- Closes the cable opening at the rear of a robot's base and carries its floor connectors. Datum: middle of the opening; seen from outside, u runs to the left and v down.
- Opening: 276 wide at the bottom, 259 at the top, 140 high. The face round it, left as cast, is about 190 mm high, narrows from 330 mm at the bottom to 310 at the top, and has six M6 threads at u −149, 0 and 149, v ±81.
- Power connector at (−35, 0): body 110 × 33 mm, four M4 screws at ±65, ±16 from its centre.
- Signal connector at (65, 0): neck Ø19, four M3 screws on Ø32, at 45°.
- An M6 earth screw at (105, −35). Both connector shells must be earthed through this piece.
- Plugs are pushed and pulled by hand. Indoors, dust and oil mist.
- 2,000 a year.

The piece has to close a hole, hold two connectors and conduct. A flat plate does all three, so it is laser-cut from 3 mm S235, with no bends. It is zinc plated, not painted, because paint would insulate the connector shells from the earth screw.

At 322 × 182 mm it overlaps the opening by at least 23 mm at the sides and 21 mm above and below, which leaves room for the six 6.6 mm screw holes. As the face narrows upward, the plate's sides stand out beyond it by up to 5 mm near the top, so the edges are deburred before plating. Its corners have a 10 mm radius.

The power cutout is 112 × 35 mm, 1 mm clear all round the connector's body, with 4.5 mm holes for its screws. The signal connector gets a 20 mm hole and four of 3.4 mm. The earth screw has a plain 6.6 mm hole, so nuts can clamp the cable lug and be renewed without harming a thread in thin sheet.

The model, in build123d:

```python
"""Connector plate."""

from collections import namedtuple
from math import cos, radians, sin
from build123d import *

Thread = namedtuple("Thread", "pitch core clear head key spot")
METRIC = {3: Thread(0.5, 2.5, 3.4, 5.5, 2.5, 6.5), 4: Thread(0.7, 3.3, 4.5, 7, 3, 8), 6: Thread(1, 5, 6.6, 10, 5, 11),
          8: Thread(1.25, 6.8, 9, 13, 6, 15), 10: Thread(1.5, 8.5, 11, 16, 8, 18), 12: Thread(1.75, 10.2, 13.5, 18, 10, 20),
          16: Thread(2, 14, 17.5, 24, 14, 26)}  # ISO 4762 screws, ISO 273 holes


def polar(radius, angle, centre=(0, 0)):
    return centre[0] + radius * cos(radians(angle)), centre[1] + radius * sin(radians(angle))


def circle_of(count, d, first=0):
    return [polar(d / 2, first + k * 360 / count) for k in range(count)]


def flipped(points):
    """The same points, seen from the opposite face."""
    return [(u, -v, *rest) for u, v, *rest in points]


def both_sides(points):
    return [*points, *flipped([p for p in points if p[1]])[::-1]]


SHEET = 3
PANEL = (322, 182)
PANEL_BOLTS = both_sides([(y, 81) for y in (-149, 0, 149)])
POWER_INLET, SIGNAL_INLET, EARTH_POINT = (-35, 0), (65, 0), (105, -35)
POWER_CUTOUT, POWER_BOLTS = (112, 35), both_sides([(-65, 16), (65, 16)])  # bulkhead housing of size 24 B
SIGNAL_CUTOUT, SIGNAL_BOLTS = 20, circle_of(4, 32, 45)  # M23 receptacle with a 28 mm flange


def outline(corners):
    """A flat face through corners (u, v) or (u, v, radius)."""
    with BuildSketch(mode=Mode.PRIVATE) as sketch:
        with BuildLine():
            Polyline(*[corner[:2] for corner in corners], close=True)
        make_face()
        for u, v, *radius in corners:
            if radius:
                fillet(sketch.vertices().sort_by_distance((u, v, 0))[0], radius[0])
    return sketch.face()


def panel(u0, u1, v0, v1, radius):
    return outline([(u0, v0, radius), (u1, v0, radius), (u1, v1, radius), (u0, v1, radius)])


def plate(length, width, radius):
    return panel(-length / 2, length / 2, -width / 2, width / 2, radius)


def pad(sketch, plane, start, end, mode=Mode.ADD):
    """Extrudes a sketch between two heights over a plane."""
    return extrude(plane.offset(start) * sketch, end - start, dir=plane.z_dir, mode=mode)


def cut_sheet(sketch, thickness, *patterns):
    """A flat piece with round holes, each pattern a diameter and its points."""
    with BuildPart() as part:
        with BuildSketch():
            add(sketch)
            for d, points in patterns:
                with Locations(*points):
                    Circle(d / 2, mode=Mode.SUBTRACT)
        extrude(amount=thickness)
    return part.part


def inlet_bolts(at, bolts):
    return [(at[0] + u, at[1] + v) for u, v in bolts]


with BuildPart() as part:
    add(cut_sheet(plate(*PANEL, 10), SHEET, (METRIC[6].clear, [*PANEL_BOLTS, EARTH_POINT]), (SIGNAL_CUTOUT, [SIGNAL_INLET]),
                  (METRIC[4].clear, inlet_bolts(POWER_INLET, POWER_BOLTS)), (METRIC[3].clear, inlet_bolts(SIGNAL_INLET, SIGNAL_BOLTS))))
    pad(Pos(POWER_INLET) * plate(*POWER_CUTOUT, 3), Plane.XY, 0, SHEET, Mode.SUBTRACT)

result = part.part
```
